This link joins a welding robot's shoulder and elbow reducers, whose axes are 614 mm apart; 300 are needed a year, as light as is practical. From the shoulder seat's centre, the shoulder output is 134 mm across with eight M10 threads and an 8 mm pin on a 108 mm circle, and the elbow output, 47 mm further outward, is 104 mm across with eight M8 threads and a 6 mm pin on 82 mm; on both, with the arm upright, the threads lie 15 and 45 degrees to each side of straight forward and straight back, and the pin straight back; hose clips with M5 screws 52 mm apart sit 96 mm outward, at 215 and 420 mm up. The drives peak at 1,500 N m and 412 N m, buffers strike the front edge 180 mm up the arm from the shoulder axis with 10 kN and the rear edge 90 mm up with 19 kN, and the elbow's dampers, 26 mm across, push with 9 kN at 105 mm below the elbow axis, 22 mm outward of the shoulder seat.

A closed hollow section gives the most stiffness for its weight. At 300 a year, a sand casting in A356 around one long core needs no steel die. The core is printed through both hubs, which must be open anyway so that the output screws can be reached from outside. The mould parts front from rear, so the 4 mm recesses cast in the hubs' inner faces need a small disc core each.

The waist is 97 × 62 mm with an 8 mm wall. Taken as a rectangular tube, it sees 1,500,000 / 55,000 = 27 MPa if the whole shoulder peak reaches it. The wall thickens toward the shoulder, where the buffers strike.

Each hub has a pilot 4 mm deep and a solid floor, 18 mm thick under the shoulder's screw heads and 16 mm at the elbow. At 27 kN each and a friction of 0.15, the eight M10 screws hold 8 × 27,000 × 0.15 × 0.054 = 1,750 N m.

A 24 mm wide lug on the inner side meets the dampers, with extra wall behind it. Flats on both hubs give the vises a grip for milling.

The part in build123d (millimetres):

```python
"""Lower arm, standing along z with its front toward -x. y runs outward along the shoulder axis (J2), and the shoulder seat's centre lies at y = 20; J3 is the elbow axis."""

import math
from bisect import bisect
from collections import namedtuple
from functools import cache
from itertools import accumulate
from build123d import *

LOWER_ARM = 614
STOCK = 3  # on the machined faces of castings
DRAFT = 1.5
BLEND, SMALL_BLEND = 5, 2.5  # inside corners of castings
SPOT_FACE = 2  # depth, on a cast face
LEAD = 0.5  # lead-in chamfer
MARK = 5  # zero marks: a pin or key of this size enters both links of an axis that stands at zero
PITCH = {3: 0.5, 4: 0.7, 5: 0.8, 6: 1, 8: 1.25, 10: 1.5}
CLEARANCE = {3: 3.4, 4: 4.5, 5: 5.5, 6: 6.6, 8: 9, 10: 11}
COUNTERBORE = {3: 6.5, 4: 8, 5: 10, 6: 11, 8: 15, 10: 18}
PLUG, PLUG_PITCH, PLUG_LENGTH = 10, 1, 8  # DIN 906 grease plug
Cycloid = namedtuple("Cycloid", "flange body carrier case_pcd case_screw out_pcd out_screw crank_teeth o_ring dowel")
J2_UNIT = Cycloid(190, 160, 134, 175, 8, 108, 10, 48, 123, 8)
J3_UNIT = Cycloid(145, 120, 104, 133, 6, 82, 8, 32, 94, 6)
OUTPUT_ANGLES = (-45, -15, 15, 45, 135, 165, 195, 225)
OUTPUT_FACE = 82
CARRIER_DOWEL_PROUD = 8
J2_MOTOR_Y = -62
J2_MARK = (60, 88)  # x, z from the axis
LOWER_ROWS = [(-88, 24, 78, -88, 88, 5, 0), (6, 24, 79, -88, 88, 5, 0), (70, 28, 88, -76, 74, 4.5, 0), (135, 36, 98, -63, 58, 4, 0),
              (220, 42, 105, -55, 49, 3.5, 0), (330, 46, 108, -52, 45, 3.5, 0), (440, 54, 113, -53, 47, 3.5, 0),
              (530, 66, 115, -59, 60, 4, 0), (608, 71, 115, -70, 70, 5, 0), (684, 71, 115, -70, 70, 5, 0)]
LOWER_ROOT_ROWS = [(45, 32, 79, -70, 68, 4, 0), (80, 33, 81, -67, 64, 4, 0), (135, 40, 93, -60, 55, 4, 0)]  # the core is slimmer under the lid's seat and behind the buffers
LOWER_WALL, CLAMP_FLATS = 8, (86, 68)  # flats on the hubs for the vises
INNER_PAD_Y, INNER_PAD_Z, INNER_PAD_HALF, TIE_AT = 32, 188, 37, (49.5, 367)  # spare fixing points
ARM_MARK_Y = (38.5, 71)  # spot faces for the zero marks of J2 and J3
J3_MOTOR_Y = -15
LUG_HALF, LUG_Y = 12, 32.5  # on the inner side, for the dampers of J3
Hub = namedtuple("Hub", "z seat floor top recess cover unit")
J2_HUB = Hub(0, J2_MOTOR_Y + OUTPUT_FACE, 38, 83, 130, 156, J2_UNIT)
J3_HUB = Hub(LOWER_ARM, J3_MOTOR_Y + OUTPUT_FACE, 83, 118, 102, 126, J3_UNIT)
HUB_PILOT = 4
CLIP_PADS = (215, 420)
CLIP_Y = 116
CLIP_REACH = 26
DAMPER_FACE = 26
J3_STOP_R = 105
J3_MARK = (-44, -77)


def on_x(x, way=1, y=0, z=0):
    return Plane((x, y, z), x_dir=(0, 1, 0), z_dir=(way, 0, 0))


def on_y(y, way=1, x=0, z=0):
    return Plane((x, y, z), x_dir=(1, 0, 0), z_dir=(0, way, 0))


def polar(r, angle):
    return r * math.cos(math.radians(angle)), r * math.sin(math.radians(angle))


def bolt_circle(pcd, count, first=0):
    return [polar(pcd / 2, first + 360 * k / count) for k in range(count)]


def oblong(x0, x1, y0, y1, r):
    """A rectangle with round corners."""
    with BuildSketch() as sketch:
        with Locations(((x0 + x1) / 2, (y0 + y1) / 2)):
            RectangleRounded(x1 - x0, y1 - y0, r)
    return sketch.face()


def outline(corners, r=0):
    """A polygon, its corners rounded by r."""
    area = sum(a[0] * b[1] - a[1] * b[0] for a, b in zip(corners, [*corners[1:], corners[0]]))
    with BuildSketch() as sketch:
        Polygon(*(corners if area > 0 else corners[::-1]), align=None)
        if r:
            fillet(sketch.vertices(), r)
    return sketch.face()


def prism(plane, face, height, taper=0, mode=Mode.ADD):
    extrude(plane * face, amount=height, dir=plane.z_dir, taper=taper, mode=mode)


def rod(plane, d, z0, z1, spots=((0, 0),), mode=Mode.ADD):
    add([plane * Solid.make_cylinder(d / 2, z1 - z0, Plane((u, v, z0))) for u, v in spots], mode=mode)


def split_pad(plane, face, reach):
    """A pad across a mould's parting, drafted both ways from it."""
    add([plane * Solid.extrude_taper(side, (0, 0, height), DRAFT) for side, height in ((face, reach), (-face, -reach))])


FEATURES = []


def feature(kind, plane, **sizes):
    FEATURES.append(dict(kind=kind, plane=plane, **sizes))


def sunk(plane, corners, spots):
    """Takes a round tool's shape, corners (r, z), out at each spot."""
    tool = Solid.revolve(Face(Wire.make_polygon([(r, 0, z) for r, z in corners])), 360, Axis.Z)
    add([plane * Pos(u, v) * tool for u, v in spots], mode=Mode.SUBTRACT)


def point_of(d):
    """Height of a 140 degree drill point."""
    return d / 2 * math.tan(math.radians(20))


def faced(plane, area, stock=STOCK + 1, hole=0):
    """Mills a face flat within an outline or a diameter; hole is the cored opening in its middle."""
    area = area if isinstance(area, Face) else Face(Wire.make_circle(area / 2))
    prism(plane, area, stock, mode=Mode.SUBTRACT)
    feature("face", plane, area=area, top=stock, hole=hole)


def bored(plane, d, depth, cored=0, lead=LEAD):
    """A bearing seat or pilot bore with its lead-in; cored is the opening that is there before."""
    mouth = [(d / 2 + lead, 0), (d / 2, -lead)] if lead else [(d / 2, 0)]
    sunk(plane, [(0, 0), *mouth, (d / 2, -depth), (0, -depth)], [(0, 0)])
    feature("bore", plane, d=d, depth=depth, hole=cored, lead=lead)


def drilled(plane, spots, d, depth):
    sunk(plane, [(0, 0), (d / 2, 0), (d / 2, -depth), (0, -depth - point_of(d))], spots)
    feature("drill", plane, spots=spots, d=d, depth=depth)


def reamed(plane, spots, d, depth, beyond=1):
    """The drilling goes on beyond the reamed depth."""
    pilot = round(d - (0.2 if d <= 13 else 0.5), 1)
    sunk(plane, [(0, 0), (d / 2, 0), (d / 2, -depth), (pilot / 2, -depth), (pilot / 2, -depth - beyond), (0, -depth - beyond - point_of(pilot))], spots)
    feature("drill", plane, spots=spots, d=pilot, depth=depth + beyond)
    feature("ream", plane, spots=spots, d=d, depth=depth)


def tapped(plane, spots, size, depth, pitch=None, hole=None):
    """Threads of that depth; hole is the depth of a drilling that goes on further."""
    pitch = pitch or PITCH[size]
    core, hole = round(size - pitch + 0.001, 1), hole or depth + 2.5 * pitch
    sunk(plane, [(0, 0), (size / 2, 0), (size / 2, -depth), (core / 2, -depth), (core / 2, -hole), (0, -hole - point_of(core))], spots)
    feature("drill", plane, spots=spots, d=core, depth=hole)
    feature("tap", plane, spots=spots, d=size, pitch=pitch, depth=depth)


def spot_faced(plane, spots, d, depth):
    sunk(plane, [(0, 0), (d / 2, 0), (d / 2, -depth), (0, -depth)], spots)
    feature("counterbore", plane, spots=spots, d=d, depth=depth)


def counterbored(plane, spots, size, sink, depth, d=None):
    """Clearance holes for cap screws whose heads bear at sink below the plane."""
    drilled(plane, spots, CLEARANCE[size], depth)
    spot_faced(plane, spots, d or COUNTERBORE[size], sink)


def section(x, y0, y1, z0, z1, n, mid, slope, side):
    """The outline across X at x: y0 to y1 wide at height mid, z0 to z1 high. n: 2 an ellipse, 3 full, 6 nearly square; (above, below) if they differ. Both halves lean in from mid by slope, the draft."""
    y, half, edges = (y0 + y1) / 2, (y1 - y0) / 2, []
    for high, power in zip((z1 - mid, z0 - mid), n if isinstance(n, tuple) else (n, n)):
        if abs(high) < 1e-6:
            edges.append(Edge.make_line((x, y1, mid), (x, y0, mid)))
            continue
        lean = min(slope * abs(high), 0.6 * half)
        turns = [k * math.pi / 400 for k in range(401)]
        rise = [abs(math.sin(t)) ** (2 / power) if 0 < k < 400 else 0 for k, t in enumerate(turns)]
        fine = [Vector(x, y + (half - lean * r) * math.copysign(abs(math.cos(t)) ** (2 / power), math.cos(t)), mid + high * r) for t, r in zip(turns, rise)]
        run = [0, *accumulate((b - a).length for a, b in zip(fine, fine[1:]))]
        spots = [(bisect(run, s := run[-1] * k / 12) - 1, s) for k in range(1, 12)]
        points = [fine[0], *(fine[i] + (fine[i + 1] - fine[i]) * ((s - run[i]) / (run[i + 1] - run[i])) for i, s in spots), fine[-1]]
        ways = [Vector(0, -lean, way * high).normalized() * (run[-1] / 12) for way in (1, -1)]
        edges.append(Edge.make_spline(points, ways, parameters=list(range(13)), scale=False))
    return Wire([edges[side < 0], Edge.make_line((x, y0, mid), (x, y1, mid))] if side else edges)


def rounded(s, depth, how):
    """Rows that close the end s over depth: a "dome", a barrel about "y" or "z" (which narrows at its tip, for draft), or "flat" with an edge of that radius."""
    x, y0, y1, z0, z1, n, mid = s
    y, out = (y0 + y1) / 2, []
    for f in (0.12, 0.2, 0.3, 0.4, 0.5, 0.6, 0.7, 0.8, 0.87, 0.93, 0.97, 0.99, 1):
        fy, fz = {"dome": (f, f), "y": (1, f), "z": (f, 1 - (1 - f) ** 4 * 1.3), "flat": (1, 1)}[how]
        edge = abs(depth) * (1 - f) * (how == "flat")
        out.append((x + depth * (1 - math.sqrt(1 - f * f)), y + (y0 - y) * fy + edge, y + (y1 - y) * fy - edge, mid + (z0 - mid) * fz + edge, mid + (z1 - mid) * fz - edge, n, mid))
    return out


def even(rows):
    """Rows at even steps, on curves that pass through the given ones and never overshoot them: a loft through uneven sections bulges."""
    flat = [(*r[:5], *(r[5] if isinstance(r[5], tuple) else (r[5], r[5])), r[6]) for r in rows]
    steps = [math.hypot(b[0] - a[0], max(abs(v - u) for u, v in zip(a[1:5], b[1:5]))) for a, b in zip(flat, flat[1:])]
    rates = [[(v - u) / h for u, v in zip(a, b)] for a, b, h in zip(flat, flat[1:], steps)]
    slopes = [rates[0], *([2 * p * q / (p + q) if p * q > 0 else 0 for p, q in zip(a, b)] for a, b in zip(rates, rates[1:])), rates[-1]]
    out, count = [], min(max(round(sum(steps) / 15), 20), 40)
    for i in range(count):
        s, k = i * sum(steps) / (count - 1), 0
        while k < len(steps) - 1 and s > steps[k]:
            s, k = s - steps[k], k + 1
        t, h = s / steps[k], steps[k]
        r = [(1 + 2 * t) * (1 - t) ** 2 * a + t * (1 - t) ** 2 * h * p + t * t * (3 - 2 * t) * b + t * t * (t - 1) * h * q for a, b, p, q in zip(flat[k], flat[k + 1], slopes[k], slopes[k + 1])]
        out.append((*r[:5], (r[5], r[6]), r[7]))
    return out


def laid(rows, wall, start, end, past):
    rows = [(*r[:5], r[5] if len(r) > 5 else 2.5, r[6] if len(r) > 6 else (r[3] + r[4]) / 2) for r in rows]
    if wall:
        slope = lambda k, i: (rows[min(k + 1, len(rows) - 1)][i] - rows[max(k - 1, 0)][i]) / (rows[min(k + 1, len(rows) - 1)][0] - rows[max(k - 1, 0)][0])
        rows = [(r[0], *(r[i] + wall * math.hypot(1, slope(k, i)) * (1 if i % 2 else -1) for i in range(1, 5)), *r[5:]) for k, r in enumerate(rows)]
    for way, how in ((1, start), (-1, end)):
        first, rest = (rows[0], rows[1:]) if way > 0 else (rows[-1], rows[-2::-1])
        first = (first[0] + way * (wall if how else -past * bool(wall)), *first[1:])
        rows = ((rounded(first, way * max(how[0] - wall, 1), how[1]) if how else [first]) + rest)[::way]
    return even(rows)


def body(rows, wall=0.0, start=None, end=None, side=0, past=1.0, draft=1.5, at=Plane.XY):
    """A smooth solid along X through rows (x, y0, y1, z0, z1, n, mid); n and mid may be left off; mid = z0 (a flat bottom) is for solid bodies with square or dome ends only.
    start, end: (depth, "dome", "y", "z" or "flat") closes that end inside the first or last x, round or with an edge radius, and the next row lies further in than depth; None cuts it square and leaves it open.
    With wall: the room inside, which runs past an open end. side: 1 or -1 gives only what lies above or below mid; a room then reaches 1 past it, so that a half shell is the one less the other. at: where X, Y and Z lie."""
    rows = [(*r[:6], r[6] - side * bool(wall)) for r in laid(rows, wall, start, end, past)]
    near = [(rows[max(k - 1, 0)], rows[min(k + 1, len(rows) - 1)]) for k in range(len(rows))]
    steep = [min(math.hypot(1, max(abs(b[1] - a[1]), abs(b[2] - a[2])) / (b[0] - a[0])), 4) for a, b in near]
    return Solid.make_loft([at * section(*r, math.tan(math.radians(draft)) * s, side) for r, s in zip(rows, steep)])


CLIP_SPOTS = [(-CLIP_REACH, 0), (CLIP_REACH, 0)]


def output_spots(unit):
    return [polar(unit.out_pcd / 2, angle) for angle in OUTPUT_ANGLES]


def dowel_spot(pcd):
    return [(pcd / 2, 0)]


def cover_spots(d):
    return bolt_circle(d - 13, 4, 45)


LOWER_PLANE = Plane((0, 0, 0), x_dir=(0, 0, 1), z_dir=(-1, 0, 0))


@cache
def cast_lower_arm():
    hollow = [*LOWER_ROOT_ROWS, *LOWER_ROWS[4:7], (485, 68, 114, -55, 52, 3.7, 0), (530, 74, 115, -59, 60, 4, 0), (575, 72, 115, -60, 60, 4, 0)]  # the wall is doubled behind the lug
    with BuildPart() as arm:
        add(body(LOWER_ROWS, start=(-LOWER_ROWS[0][0], "y"), end=(LOWER_ROWS[-1][4], "y"), at=LOWER_PLANE))
        for hub, reach in zip((J2_HUB, J3_HUB), CLAMP_FLATS):
            for side in (-1, 1):
                prism(on_x(side * reach, side, z=hub.z), oblong(0, 130, -30, 30, 2), 9, mode=Mode.SUBTRACT)
        for z in CLIP_PADS:
            split_pad(on_x(0, z=z), oblong(CLIP_Y - 20, CLIP_Y + STOCK, -11, 11, 2), CLIP_REACH + 8)
            fillet(arm.edges(Select.NEW), SMALL_BLEND)
        split_pad(on_x(0, z=INNER_PAD_Z), oblong(INNER_PAD_Y - STOCK, INNER_PAD_Y + 18, -INNER_PAD_HALF, INNER_PAD_HALF, 3), 20)
        fillet(arm.edges(Select.NEW), BLEND)
        reach = DAMPER_FACE / 2 + 3
        split_pad(on_x(0, z=LOWER_ARM - J3_STOP_R), outline([(LUG_Y, reach), (LUG_Y, -reach), (72, -reach - 26), (72, reach + 2)], 4), LUG_HALF)
        fillet(arm.edges(Select.NEW), SMALL_BLEND)
        for hub in (J2_HUB, J3_HUB):
            rod(on_y(0, z=hub.z), hub.cover, hub.top - 16, hub.top + STOCK)
        add(body(hollow, LOWER_WALL, past=0, at=LOWER_PLANE), mode=Mode.SUBTRACT)
        for hub in (J2_HUB, J3_HUB):
            axis = on_y(0, z=hub.z)
            rod(axis, hub.unit.carrier + 16, hub.seat - HUB_PILOT - STOCK, hub.floor + SPOT_FACE)
            rod(axis, hub.recess, hub.floor + SPOT_FACE, hub.top + 9, mode=Mode.SUBTRACT)
            rod(axis, hub.unit.carrier - 6, hub.seat - 20, hub.seat - STOCK, mode=Mode.SUBTRACT)
    return arm.part


with BuildPart() as arm:
    add(cast_lower_arm())
    for hub in (J2_HUB, J3_HUB):
        inner, outer, floor = on_y(hub.seat - HUB_PILOT, -1, z=hub.z), on_y(hub.top, z=hub.z), on_y(hub.floor + SPOT_FACE, z=hub.z)
        faced(inner, hub.unit.carrier + 20, hole=hub.unit.carrier - 8)
        bored(inner, hub.unit.carrier, HUB_PILOT)
        bored(inner.offset(-HUB_PILOT), 24, 4, lead=0)  # clears the input gear's screw
        faced(outer, hub.cover + 8, 9, hub.recess - 2)
        tapped(outer, cover_spots(hub.cover), 4, 9)
        counterbored(floor, output_spots(hub.unit), hub.unit.out_screw, SPOT_FACE, hub.floor + SPOT_FACE - hub.seat + 1, 21 if hub is J2_HUB else None)
        reamed(inner.offset(-HUB_PILOT), dowel_spot(hub.unit.out_pcd), hub.unit.dowel, CARRIER_DOWEL_PROUD + 1.5, 0.1)
        tapped(floor, [(0, 0)], PLUG, PLUG_LENGTH + 2, PLUG_PITCH, hub.floor + SPOT_FACE - hub.seat - 3)
    for hub, (x, z), y in zip((J2_HUB, J3_HUB), (J2_MARK, J3_MARK), ARM_MARK_Y):
        faced(on_y(y, -1, x, hub.z + z), MARK + 4, 6)
        reamed(on_y(y, -1, x, hub.z + z), [(0, 0)], MARK, 9.5, 0.1)
    faced(on_y(INNER_PAD_Y, -1, z=INNER_PAD_Z), oblong(-27, 27, -INNER_PAD_HALF - 7, INNER_PAD_HALF + 7, 9))
    tapped(on_y(INNER_PAD_Y, -1, z=INNER_PAD_Z), [(0, -20), (0, 20)], 6, 10)
    faced(on_y(TIE_AT[0], -1, z=TIE_AT[1]), 14)
    tapped(on_y(TIE_AT[0], -1, z=TIE_AT[1]), [(0, 0)], 6, 9)
    for z in CLIP_PADS:
        faced(on_y(CLIP_Y, z=z), oblong(-CLIP_REACH - 13, CLIP_REACH + 13, -15, 15, 9))
        tapped(on_y(CLIP_Y, z=z), CLIP_SPOTS, 5, 9)

result = arm.part
```
